- Carries a floor robot's drive wheel and turns it from a gear. 400,000 a year.
- Datum: the axle's axis, with z running from the wheel toward the gear case.
- Ball bearing 6 x 13 x 5 at z -6 to -1. Behind it the case wall has a 10.4 mm hole as far as z 1.7.
- Gear, 4.5 mm wide, from z 12.4. Its bore is 6 mm with two flats 4.4 apart, a light press fit.
- Plain hole of 4.2 mm in the case cover, z 17.15 to 19.
- Wheel hub, an ABS moulding: a flatted bore from z -14.6 to -6.7, drafted 0.6 degrees a side, 6.01 mm with flats 4.41 apart at z -14.6 and 6.18 mm with flats 4.58 apart at z -6.7, then round to z -6, where it meets the bearing's inner ring. An M3 x 8 screw with its head seat at z -16.5 holds it.
- Another gear passes 6.6 mm from the axis at z 8.5 to 12.
- Loads: 17 N on the tyre at z -10, and 0.5 N m at a stall.

Everything sits on one line, so this is a turned part. Free-cutting steel suits the volume, and the stress is low: 17 N x 6.5 mm at the bearing bends a 6 mm shaft with about 5 MPa.

An 8 mm collar runs from z -1 to 12.4. It is the shoulder for the bearing on one side and the gear's stop on the other, and it clears the passing gear by 2.6 mm. The M3 screw pulls the hub against the bearing's inner ring and the ring against the collar, so one screw clamps the whole stack. The thread is 8 mm deep.

Two flats, 4.4 apart, are milled at each end. The hub's ABS is the weak side of that joint. Bearing along their full 7.8 mm, the flats would press with about 23 MPa at their edges at 0.5 N m, against a yield near 42. But the hub's bore is drafted and these flats are parallel, so they bear at z -14.5 first. The 3 mm of ABS beside them gives about 0.06 mm before it yields, while the gap opens by 0.08 mm a side along the flats. By a rough sum that leaves out the screw's friction, the edges yield at about 0.24 N m, half the stall torque. Before the axle is made, the hub's bore must be changed to one cored without draft, 6.02 mm with flats 4.42 apart; the axle then stays as drawn. A 4 mm journal at the far end runs in the cover.

The model, in CadQuery:

```python
"""Wheel axle."""

import cadquery as cq

AXLE_D, AXLE_FLAT, AXLE_COLLAR_D, AXLE_JOURNAL_D = 6, 2.2, 8, 4
AXLE_Z = (-14.5, -6.5, -1, 12.4, 17, 19)  # end, flat's end, collar, gear seat, journal, end

end, flat_end, collar, seat, journal, tip = AXLE_Z
r, rc, rj = AXLE_D / 2, AXLE_COLLAR_D / 2, AXLE_JOURNAL_D / 2

axle = (
    cq.Workplane("XZ")
    .polyline([
        (1.5, end), (r - 0.4, end), (r, end + 0.4), (r, collar), (rc, collar), (rc, seat), (r, seat),
        (r, journal - 0.3), (r - 0.3, journal), (rj, journal), (rj, tip - 0.3), (rj - 0.3, tip),
        (0, tip), (0, end + 10.8), (1.25, end + 10), (1.25, end + 8), (1.5, end + 8),
    ])
    .close()
    .revolve(360, (0, 0), (0, 1))
)

# two flats each for the hub and the gear
for z0, z1 in ((end, flat_end), (seat, tip)):
    flats = (
        cq.Workplane("XY", origin=(0, 0, z0))
        .pushPoints([(0, AXLE_FLAT + r), (0, -AXLE_FLAT - r)])
        .rect(2 * AXLE_D, AXLE_D)
        .extrude(z1 - z0)
    )
    axle = axle.cut(flats)

result = axle
```
